This part carries a robot's head and lets it turn ±60° at 100°/s. Heights are along its vertical axis from the underside of the lower bearing.

- Bearings 30 × 42 × 7 at 0–7 and 40–47, inner rings 34.2 outside; they must assemble without pressing through the balls.
- Encoder magnet ring, bore 30, at −8.5 to −4.5.
- Gear, bore 34, at 58.5–66.5; four M3 inserts on a 46 mm circle, the first at 67.9° from forward, screwed from above.
- Three 2.5 mm plates stacked from height 87, centre holes 26.2; four M4 screws on a 44 mm circle at 45°.
- A hardened 5 × 20 pin points backward at height 70.5, from radius 20 to 40, and meets fixed stops.
- Cables of 6, 3 and 2.5 mm pass up the middle and twist.

Loads: 90 N sideways at height 347, 200 N down. Indoors; 1,000 yearly.

Everything here shares one axis, so it is turned from 6061-T6 bar, with the pin's cross hole, the screw holes and the threads added afterwards.

The 22 mm bore leaves room for the three cables to twist, and its ends are chamfered for them. It leaves a 4 mm wall at the bearings. The side load gives 90 × 303.5 = 27 N m at the upper bearing, which is about 15 MPa.

The journal is 29.98 mm, so it slides through both inner rings and is bonded there. A 33.7 mm shoulder rests on the upper ring and also centres the gear. A circlip groove lies directly under the lower ring.

The 56 mm table is 20.5 mm thick. It holds 10 mm deep M4 threads and the pin's 8 mm deep reamed seat, and lets the countersunk gear screws through. A 26 mm spigot, 7.5 mm high, centres all three plates.

CAD program (CadQuery, mm):

```python
"""Spindle, drawn from its lower end, which lies 9 below the underside of the lower bearing; X points forward.

Hollow for the cables; its flange is the turntable, tapped for the three plates (a collar plate and the yoke's two feet) and countersunk for the gear's screws.
"""

import math
import cadquery as cq

PLATE = 2.5
PITCH = {3: 0.5, 4: 0.7, 5: 0.8}
PIN_FIT = 0.02
SLIDE_FIT = 0.02  # play of the journal in the bearings' inner rings, so that nothing is pressed through the balls
NECK_PLATE_Z = 578
GEAR_TEETH = 63
GEAR_W = 8
GEAR_SPIGOT = 33.7
GEAR_CIRCLE = 46
YOKE_CIRCLE = 44
GEAR_TURN = 4 * 360 / GEAR_TEETH  # sets the pan gear's screws between the yoke's
CLUTCH_Z = 4.5
CLUTCH_FLANGE = 5.5
LINING = (10.2, 18, 1)
PINION_Z = CLUTCH_Z + CLUTCH_FLANGE + LINING[2]
GEAR_Z = PINION_Z + 0.5  # the gear's underside, over the top of the upper bearing
PAN_BEARING = (30, 42, 7, 34.2)
PAN_SPAN = 40
SPINDLE_BORE = 22
HOUSING_Z = NECK_PLATE_Z - PAN_SPAN - PAN_BEARING[2]
SPINDLE_Z, TABLE_Z, TABLE_TOP, TABLE_D, SPIGOT_D = HOUSING_Z - 9, NECK_PLATE_Z + GEAR_Z + GEAR_W, 618, 56, 26
PAN_PIN_Z, YOKE_Z = TABLE_Z + 4, TABLE_TOP + PLATE
PAN_PIN = (5, 20)
JOURNAL_D = PAN_BEARING[0] - SLIDE_FIT
SPINDLE_TOP = YOKE_Z + 2 * PLATE
EDGE = 0.4


def polar(radius, degrees):
    return radius * math.cos(math.radians(degrees)), radius * math.sin(math.radians(degrees))


def turned(d, bottom, top):
    """A cylinder about Z between two heights."""
    return cq.Workplane("XY", origin=(0, 0, bottom - SPINDLE_Z)).circle(d / 2).extrude(top - bottom)


def circle_of(radius, count, first=45):
    return [polar(radius, first + 360 * k / count) for k in range(count)]


def blind_hole(start, way, d, depth, core, drilled):
    """A hole of diameter d, and the narrower drilled hole with its pointed end beyond it."""
    hole = (
        cq.Workplane("XZ")
        .polyline([(0, 0), (d / 2, 0), (d / 2, depth), (core / 2, depth), (core / 2, drilled), (0, drilled + 0.3 * core)])
        .close()
        .revolve(360, (0, 0, 0), (0, 1, 0))
    )
    return cq.Workplane(obj=hole.val().moved(cq.Location(cq.Plane(origin=start, normal=way))))


def tapped(start, way, d, depth):
    """A blind thread, drawn plain, and the drilled hole that runs on beyond it."""
    return blind_hole(start, way, d, depth, d - PITCH[d], depth + 3 * PITCH[d])


def reamed(start, way, d, depth):
    """A blind fit, and the end of the drilled hole under it."""
    return blind_hole(start, way, d, depth, d - 0.2, depth + 0.5)


PAN_GEAR_SCREWS = circle_of(GEAR_CIRCLE / 2, 4, 45 + GEAR_TURN)
YOKE_SCREWS = circle_of(YOKE_CIRCLE / 2, 4)
CIRCLIP_GROOVE, PAN_PIN_R = (28.6, 1.6), 20  # DIN 471 30
PAN_PIN_HOLE = (-TABLE_D / 2, 0, PAN_PIN_Z - SPINDLE_Z), (1, 0, 0), PAN_PIN[0] - PIN_FIT, TABLE_D / 2 - PAN_PIN_R
TABLE_THREADS = [((x, y, TABLE_TOP - SPINDLE_Z), (0, 0, -1), 4, 10) for x, y in YOKE_SCREWS]
SUNK_HEAD = 2.24 * 3  # ISO 10642 M3

# Journal, gear spigot, turntable and upper spigot
spindle = (
    turned(JOURNAL_D, SPINDLE_Z, NECK_PLATE_Z).faces("<Z").edges().chamfer(EDGE)
    .union(turned(GEAR_SPIGOT, NECK_PLATE_Z, TABLE_Z).faces("<Z").edges().chamfer(EDGE))
    .union(turned(TABLE_D, TABLE_Z, TABLE_TOP).faces("<Z or >Z").edges().chamfer(EDGE))
    .union(turned(SPIGOT_D, TABLE_TOP, SPINDLE_TOP).faces(">Z").edges().chamfer(EDGE))
)

# Circlip groove
groove, width = CIRCLIP_GROOVE
spindle = spindle.cut(
    turned(JOURNAL_D + 1, HOUSING_Z - width, HOUSING_Z).cut(turned(groove, HOUSING_Z - width, HOUSING_Z))
)

# Cable bore
spindle = spindle.cut(turned(SPINDLE_BORE, SPINDLE_Z, SPINDLE_TOP))
spindle = spindle.faces("<Z").edges(cq.selectors.RadiusNthSelector(0)).chamfer(1)
spindle = spindle.faces(">Z").edges(cq.selectors.RadiusNthSelector(0)).chamfer(0.8)

# Holes in the turntable
for thread in TABLE_THREADS:
    spindle = spindle.cut(tapped(*thread))
spindle = (
    spindle.copyWorkplane(cq.Workplane("XY", origin=(0, 0, TABLE_TOP - SPINDLE_Z)))
    .pushPoints(PAN_GEAR_SCREWS)
    .cskHole(3.2, SUNK_HEAD, 90, depth=TABLE_TOP - TABLE_Z)
)
spindle = spindle.cut(reamed(*PAN_PIN_HOLE))

result = spindle
```
